Along each flank of a patrol robot runs a low guard rail, 25.4 mm square, and a sloping leg at each end ties it to the frame above. Take the rail's axis at its end as the datum. The flat underside of a 31.75 mm square frame arm lies 143.3 mm higher, with its middle 82.7 mm further out along the robot, so the leg leans 30 degrees from upright. The rail and leg should meet in a clean corner. A 3 mm gusset stiffens the corner between leg and arm on the inner side. Stood on its guards for service, the robot puts about 300 N upward through a leg, and a knock can push 300 N sideways at the foot. The welded frame is washed and coated, then lives outdoors. Yearly need: 800.

I use the rail's own section, 25.4 mm square steel tube with a 2 mm wall, so that the corner can be a true mitre. Along its axis the leg is 143.3/cos 30° = 165.4 mm long. Rail and leg meet at 120 degrees, so the lower end is cut 30 degrees off square. The upper end is also cut at 30 degrees, leaning the other way, to lie flat under the arm. That cut is 29.3 mm long and lands within the arm's 31.75 mm.

The sideways knock governs: 300 N × 165 mm = 50 Nm on a section modulus of 1,355 mm³ gives 37 MPa. The upright load adds about 2 MPa while the rail props the two feet apart. Should one leg take it alone, the 82.7 mm offset bends the leg too: 300 N × 82.7 mm = 25 Nm, or 18 MPa more. All together that is about 57 MPa, and mild steel S235 yields at 235 MPa.

The arm closes the top end, where air would collect during washing. A 4 mm hole crosses the tube 25 mm below that end, through the walls that face out from the robot and in toward it. With the frame upright, about 20 mm of air stays trapped above the hole. The frame's level braces vent only in that position, so in the wash it must be upright first and then also laid on its side, where the leg's hole opens in the highest wall and releases the air, and drains the water through the lowest. Two saw settings and one drilling make the part.

CAD program (build123d, mm):

```python
"""Guard leg, drawn upright: z runs up its axis from the rail's axis. On the robot it leans 30 degrees, and x faces the middle of the rail."""

from math import cos, radians, tan
from build123d import *

SHEET = 1.9
PLATE = 4.76
PLATE_THICK = 7.94
TUBE, TUBE_SMALL, TUBE_POST, TUBE_WALL = 31.75, 25.4, 15.875, 2
SIDES = (1, -1)
AXLE_Y = 330
MAST_Y = -148
WALL = 3.4
FLANK_X, FENDER_X = 263, 288
CLEAT_HOLE = 28
CLEATS = [(FENDER_X, -290), (FLANK_X, -80), (FENDER_X, 298), (FENDER_X, 415)]
FRAME_TOP = 316
RAIL_X = 62
NOSE_PLATE_Y = -450
TAIL_PLATE_Y = 442
RAIL_UNDER = FRAME_TOP - TUBE
DECK_TOP = FRAME_TOP + SHEET
BAY_FRONT = -175
BAY_BACK = 145
OUTRIGGER_Y = 200
OUTRIGGER_L = 180
BAY_L = BAY_BACK - BAY_FRONT
GUARD_Z = 141
GUARD_LEAN = 30
GUARD_Y = OUTRIGGER_Y - (RAIL_UNDER - GUARD_Z) * tan(radians(GUARD_LEAN))
GUARD_LEG_L, GUARD_POST_L = (RAIL_UNDER - GUARD_Z) / cos(radians(GUARD_LEAN)), RAIL_UNDER - GUARD_Z - TUBE_SMALL / 2
GUARD_HOLE = 10
GUARD_HOLE_Y = 35
TAIL_CLEAT = (CLEATS[-1][0] - WALL - CLEAT_HOLE, CLEATS[-1][1])
DECK_RAIL_Y, DECK_BOLT_X, VENT = (-415, 420), 175, 4
BELLY_BOLTS = (-125, 0, 125)
FORK = 40
PIN_L = 2 * (FORK + 2)
SHIM_T = 1
TOWER_Z = 579
TOWER_BOLT_Y = 85
TOWER_LEG_L = TOWER_Z - PLATE_THICK - DECK_TOP - PLATE
STALK_L = 305


def holes(d, spots, plane=Plane.XY, reach=600):
    """Through holes, square to the plane."""
    add([Solid.make_cylinder(d / 2, 2 * reach, Plane(plane.from_local_coords((*p, -reach)), z_dir=plane.z_dir)) for p in spots], mode=Mode.SUBTRACT)


def square_tube(size, length, cross_holes=(), first=0.0, last=0.0):
    """A sawn length along z with mitred ends; cross_holes: (diameter, z) along y."""
    with BuildPart() as tube:
        with BuildSketch(Plane.XY.offset(-size)):
            RectangleRounded(size, size, TUBE_WALL)
            Rectangle(size - 2 * TUBE_WALL, size - 2 * TUBE_WALL, mode=Mode.SUBTRACT)
        extrude(amount=length + 2 * size)
        split(bisect_by=Plane.XY.rotated((0, -first, 0)))
        split(bisect_by=Plane.XY.offset(length).rotated((0, -last, 0)), keep=Keep.BOTTOM)
        for d, z in cross_holes:
            holes(d, [(0, z)], Plane.XZ)
    return tube.part


BULKHEAD_Y = (-AXLE_Y - PIN_L / 2 - SHIM_T - PLATE, -AXLE_Y + PIN_L / 2 + PLATE)  # outer faces
SLEEVE_HOLE = {6: 16, 8: 19.05}
TUBES = {  # size, length, cross holes, mitres
    "Top rail": (TUBE, TAIL_PLATE_Y - NOSE_PLATE_Y, [(SLEEVE_HOLE[6], y - NOSE_PLATE_Y) for y in DECK_RAIL_Y] + [(SLEEVE_HOLE[8], MAST_Y + s * TOWER_BOLT_Y - NOSE_PLATE_Y) for s in SIDES]),
    "Keel rail": (TUBE_SMALL, BAY_L, [(SLEEVE_HOLE[6], BAY_L / 2 + y) for y in BELLY_BOLTS]),
    "Outrigger": (TUBE, OUTRIGGER_L, [(SLEEVE_HOLE[6], DECK_BOLT_X - RAIL_X - TUBE / 2)]),
    "Tail outrigger": (TUBE, OUTRIGGER_L + 15, [(SLEEVE_HOLE[6], TAIL_CLEAT[0] - RAIL_X - TUBE / 2)]),
    "Nose brace": (TUBE_SMALL, BULKHEAD_Y[0] - NOSE_PLATE_Y, [(VENT, 35)]),
    "Bay brace": (TUBE_SMALL, BAY_FRONT - PLATE - BULKHEAD_Y[1], [(VENT, 50)]),
    "Guard rail": (TUBE_SMALL, 2 * GUARD_Y, [(GUARD_HOLE, GUARD_Y + s * GUARD_HOLE_Y) for s in SIDES], 45 - GUARD_LEAN / 2, GUARD_LEAN / 2 - 45),
    "Guard leg": (TUBE_SMALL, GUARD_LEG_L, [(VENT, GUARD_LEG_L - 25)], 45 - GUARD_LEAN / 2, -GUARD_LEAN),
    "Guard post": (TUBE_POST, GUARD_POST_L, [(VENT, 30)]),
    "Tower leg": (TUBE_SMALL, TOWER_LEG_L, [(VENT, 30)]),
    "Cable stalk": (TUBE_POST, STALK_L, [(VENT, 15)])}

result = square_tube(*TUBES['Guard leg'])
```
